An aeroplane's battery and camera ride in a drawer that slides in from the front along a floor. This is its side wall, one on the left and one on the right.

Datum: x aft from the drawer's front end, z up from the floor, in mm.

- Drawer bottom: z 3 to 6, with tenons 16 long centred on x = 40, 108, 184 and 270.
- Cross walls: 3 thick, front faces at x = 4, 207 and 330, with tenons at z 16 to 24.
- Guides on the pod: above z = 28.3 a frame closes the way at x = 170, and another further aft. The side passes beneath both, and must stop against the first when the drawer is home.
- A flanged nut with a 5.5 barrel at x = 96, z = 12, for the locking screw.
- The nose cover's round belly needs the lower front corner free.
- 5 g with 3 kg in the drawer: 74 N fore or aft on each side.
- 4,000 a year.

Everything here lies in one plane, so the side is a strip of 3 mm plywood, cut by laser. It is the same for left and right, turned over.

It stands 28 mm high, which leaves 0.3 mm under the guides: the drawer slides but can't jump. The stop is a tooth on the top edge, 12 mm long and 7 mm high, with its square end at x = 170. Its sloping front brings the root to 19 mm, so 74 N shears 57 mm² at 1.3 MPa. The weaker place is under it: the tooth stands over the middle window, on a strip only 4 mm high. The push acts 5.7 mm above the strip's middle, and its 420 N mm are shared by the strip ahead of the tooth and behind it: 210 / (3 × 4² / 6) = 26 MPa, and some 3 MPa more from the push itself. Birch plywood takes about 40 MPa along its face grain, so the side must be cut from birch with that grain lengthwise.

The nut's barrel sits in a 5.6 mm hole and bears on the wood at 74 / (5.5 × 3) = 4.5 MPa when the load pulls forward. Slots take the tenons of bottom and walls. Three windows in the same band as the wall slots save mass. The lower front corner is cut off at a slant for the nose cover.

The model, in FreeCAD:

```python
"""Tray side. Its tooth meets the first frame when the drawer is home. x runs aft and y up; the drawer's front end is at x = 90 and the floor at y = 29."""

import FreeCAD as App
import Part
from FreeCAD import Vector

GLUE = 0.1  # bond line
PLY = 3
LASER_PLAY = 0.3  # in the slots for tenons; the glue fills it
FLOOR_Z = 26
FORMER_X = (260, 412)
TRAY_Z = 32
TRAY_X = (90, 427)
TRAY_CORNER = (30, 16)
TRAY_TENONS = (130, 198, 274, 360)
TENON_LENGTH = 16
SIDE_TOP, SIDE_TOOTH, SIDE_WINDOWS, SIDE_BAND = 57, (12, 7), [(112, 172), (200, 286), (311, 409)], (45, 53)
WALL_X = (94, 297, 420)
LOCK_X, LOCK_Z, LOCK_NUT = 186, 41, (5.5, 11, 1)  # the flanged nut of each thumb screw: barrel, flange, flange thickness


def patch(u0, u1, v0, v1, radius=0):
    block = Part.makeBox(u1 - u0, v1 - v0, 2 * PLY, Vector(u0, v0, -PLY))
    if radius:
        corners = [e for e in block.Edges if e.BoundBox.ZLength > PLY]
        block = block.makeFillet(radius, corners)
    return block


FLOOR_TOP = FLOOR_Z + PLY
TRAY_TOP = TRAY_Z + PLY


def mortises(*oblongs):
    """The slots for tenons, each given as x from, to, y from, to."""
    play = LASER_PLAY / 2
    return [patch(x0 - play, x1 + play, y0 - play, y1 + play) for x0, x1, y0, y1 in oblongs]


(front, rear), (long, high), (tooth, rise), stop = TRAY_X, TRAY_CORNER, SIDE_TOOTH, FORMER_X[0]
outline = [(front, FLOOR_TOP + high - 2), (front + long, FLOOR_TOP), (rear - 3, FLOOR_TOP), (rear, FLOOR_TOP + 3), (rear, SIDE_TOP - 2), (rear - 2, SIDE_TOP), (stop, SIDE_TOP),
           (stop, SIDE_TOP + rise), (stop - tooth, SIDE_TOP + rise), (stop - tooth - rise, SIDE_TOP), (front, SIDE_TOP)]
points = [Vector(x, y, -PLY / 2) for x, y in outline]
side = Part.Face(Part.makePolygon(points + points[:1])).extrude(Vector(0, 0, PLY))

openings = mortises(*[(x - TENON_LENGTH / 2, x + TENON_LENGTH / 2, TRAY_Z, TRAY_TOP) for x in TRAY_TENONS], *[(x, x + PLY, *SIDE_BAND) for x in WALL_X])
for x0, x1 in SIDE_WINDOWS:
    openings.append(patch(x0, x1, *SIDE_BAND, 3))
openings.append(Part.makeCylinder((LOCK_NUT[0] + GLUE) / 2, 2 * PLY, Vector(LOCK_X, LOCK_Z, -PLY)))

result = side.cut(openings)
Part.show(result)
```
